- Job: join the two posts that grip a drone's arm tube, and lead the arm's bending moment into the decks above and below. One on each side of every arm, so 720 a year for 60 six-armed drones.
- Datum: the tube's axis, and the middle between the posts.
- Posts: 10 mm thick, centred 36 mm either side of the middle, each with an M5 thread 22 mm from the axis toward the far deck.
- Decks: 2.5 mm thick, inner faces 29 and 77 mm from the axis. They can be slotted to suit.
- The posts are slit and must still be free to close on the tube by a few tenths of a millimetre.
- Load: 185 N m an arm, shared by two of these.
- Nothing may stand out above or below the decks.

The moment has to become a push in one deck and a pull in the other. That is shear in a flat plate, so this is 1.5 mm 7075 sheet, cut by laser and anodised.

Two 14 mm tabs at top and bottom pass through the decks and end flush with their outer faces. Each web takes 92 N m. Over 108 mm between the decks' mid-planes that is 850 N, or 425 N a tab. The tab's end bears on about 1.5 x 1.7 mm, some 170 MPa, which 7075 stands.

Between the tabs the edges stop 0.5 mm short of each deck, so the sheet doesn't prop the decks apart while the posts are squeezed.

A 44 mm hole lightens the middle. The 38 mm of width left there carries the 850 N at 15 MPa. The two screw holes are 5.1 mm, close on M5, so the posts are held square.

The part in FreeCAD (millimetres):

```python
"""Root web. Joins an arm's two clamps, and leads the arm's bending moment into the decks by its tabs; its edges stand clear, so the clamps can close."""

import FreeCAD as App
import Part
from FreeCAD import Vector

ARM_STEP = 48
LEAD_IN = 0.8
DECK_T = 2.5
CLAMP_NEAR = 29
CLAMP_T = 10
CLAMP_FAR = CLAMP_NEAR + ARM_STEP
CLAMP_RADII = (92, 164)
ROOT_WEB_T = 1.5
ROOT_WEB_HOLE = 44
ROOT_WEB_SCREW = -22
ROOT_WEB_TABS = 20
ROOT_WEB_TAB = 14


def both(half):
    return -half, half


def rounded_plate(width, height, radius, x, y):
    corner = Vector(x - width / 2, y - height / 2, -ROOT_WEB_T / 2)
    plate = Part.makeBox(width, height, ROOT_WEB_T, corner)
    upright = [e for e in plate.Edges if e.BoundBox.ZLength > ROOT_WEB_T / 2]
    return plate.makeFillet(radius, upright)


def round_holes(d, places):
    return [Part.makeCylinder(d / 2, ROOT_WEB_T + 2, Vector(x, y, -ROOT_WEB_T / 2 - 1)) for x, y in places]


apart = CLAMP_RADII[1] - CLAMP_RADII[0]
middle = (CLAMP_NEAR - CLAMP_FAR) / 2

web = rounded_plate(apart + CLAMP_T, CLAMP_NEAR + CLAMP_FAR - 1, 2, 0, middle)
tabs = [
    rounded_plate(ROOT_WEB_TAB, CLAMP_NEAR + CLAMP_FAR + 2 * DECK_T, LEAD_IN, x, middle)
    for x in both(ROOT_WEB_TABS)
]
web = web.multiFuse(tabs).removeSplitter()

holes = round_holes(ROOT_WEB_HOLE, [(0, middle)])
holes += round_holes(5.1, [(x, ROOT_WEB_SCREW) for x in both(apart / 2)])
for hole in holes:
    web = web.cut(hole)

result = web
Part.show(result)
```
